Two of these plates, one each side, hold an antenna tracker's tilt servo above its neck; 1,000 are needed a year. Positions are from the tilt axis. The servo's case is 24 x 45 mm and 21 thick, centred 11 mm below the axis. Each flank has a raised land, 16.8 x 39.8 mm, standing 3.3 mm out at its highest, and M2 threads at the corners of an 18.7 x 40.6 mm rectangle. The neck, also 21 mm wide, has M3 threads 8.2 mm each side, 37.7 below. Three 4 mm spacer rods with M2.5 threads lie 14.7 mm above the axis, and 15.4 in front and behind, 19.6 below. A 20 mm horn turns 3.8 mm outside the servo's flank. Someone may push the head with 100 N along the tilt axis, 33.3 mm above it. Outdoors.

One plate should fit both sides, so all holes mirror about its centre line. The servo is screwed to one plate only, and the other's corner holes stay empty.

It is milled from 6061-T6, 3.5 mm thick. That covers the servo's 3.3 mm land and still clears the horn by 0.3 mm. A 17 x 40 mm window fits round the land, so the servo is located by its shape and the screws only hold it in.

Beside the window are two narrow strips. The push pulls one plate up with about 260 N; at the weakest place, beside the corner holes, that is some 12 MPa.

Three lugs reach out to the spacer rods. They are thinned to 1.7 mm, so their button heads, 1.4 mm high, end below the plate's outer face. All features are cut from the outer face, and then the inner face is finished in soft jaws.

The part in CadQuery (millimetres):

```python
"""Cage plate."""

import cadquery as cq

CLEAR = {1.6: 1.8, 2: 2.2, 2.5: 2.7, 3: 3.2}
CAGE_T, CAGE_HALF_W, CAGE_TOP, CAGE_CORNER = 3.5, 12.2, 11.7, 2.5
FOOT_X, FOOT_Y, FOOT_R = 8.2, -37.7, 3.2
ARCH_Y = -34.7
LUG_T, LUG_R, LUG_BLEND, LUG_ROOT_R = 1.7, 2.4, 4.5, 0.5
TOP_LUG_Y, SIDE_LUG = 14.7, (15.4, -19.6)
CAGE_WINDOW, CAGE_WINDOW_R, SERVO_MID = (17, 40), 2.6, -11
CAGE_HOLES, CAGE_HOLE_D = (18.7, 40.6), 2.4
SERVO_L = 45


def both_sides(*points):
    return [(side * x, y) for x, y in points for side in (1, -1)]


SERVO_CORNERS = both_sides(*[(CAGE_HOLES[0] / 2, SERVO_MID + side * CAGE_HOLES[1] / 2) for side in (1, -1)])
FEET, LUGS = both_sides((FOOT_X, FOOT_Y)), [(0, TOP_LUG_Y), *both_sides(SIDE_LUG)]


def outline(corners):
    """A polygon through (x, y, radius), each corner rounded by its own radius."""
    points = [c[:2] for c in corners]
    sketch = cq.Sketch().polygon([*points, points[0]])
    for x, y, radius in corners:
        if radius:
            sketch = sketch.reset().vertices(cq.selectors.NearestToPointSelector((x, y, 0))).fillet(radius)
    return sketch.reset()


def symmetric(half):
    """The outline whose right half runs through these corners, from the bottom up."""
    return outline(half + [(-x, y, radius) for x, y, radius in reversed(half)])


def cage_outline(lugs):
    foot, sole, (lug_x, lug_y) = FOOT_X + FOOT_R, FOOT_Y - FOOT_R, SIDE_LUG
    root, tip = LUG_R + 0.95, LUG_R - 0.4
    side = [(CAGE_HALF_W, lug_y - root, LUG_BLEND), (lug_x + LUG_R, lug_y - tip, LUG_R), (lug_x + LUG_R, lug_y + tip, LUG_R), (CAGE_HALF_W, lug_y + root, LUG_BLEND)]
    top = [(root, CAGE_TOP, LUG_BLEND - 0.3), (tip, TOP_LUG_Y + LUG_R, LUG_R)]
    return symmetric([(2.4, ARCH_Y, 4), (FOOT_X - 2, sole, 3), (foot, sole, FOOT_R), (foot, ARCH_Y, 3.2), (CAGE_HALF_W, ARCH_Y + 1.7, 2.5),
                      *side * lugs, (CAGE_HALF_W, CAGE_TOP, CAGE_CORNER), *top * lugs])


plate = cq.Workplane("XY").placeSketch(cage_outline(lugs=True)).extrude(CAGE_T)

# thins the lugs, and leaves a blend at their roots
core = cq.Workplane("XY").placeSketch(cage_outline(lugs=False)).extrude(CAGE_T).translate((0, 0, LUG_T))
step = cq.Workplane("XY", origin=(0, 0, LUG_T)).circle(2 * SERVO_L).extrude(CAGE_T).cut(core)
step = step.newObject(step.faces("<Z").val().innerWires()).edges().fillet(LUG_ROOT_R)

window = (
    cq.Workplane("XY", origin=(0, SERVO_MID, 0))
    .rect(*CAGE_WINDOW)
    .extrude(CAGE_T)
    .edges("|Z")
    .fillet(CAGE_WINDOW_R)
)
holes = (
    cq.Workplane("XY")
    .pushPoints(SERVO_CORNERS)
    .circle(CAGE_HOLE_D / 2)
    .pushPoints(FEET)
    .circle(CLEAR[3] / 2)
    .pushPoints(LUGS)
    .circle(CLEAR[2.5] / 2)
    .extrude(CAGE_T)
)

result = plate.cut(step).cut(window).cut(holes)
```
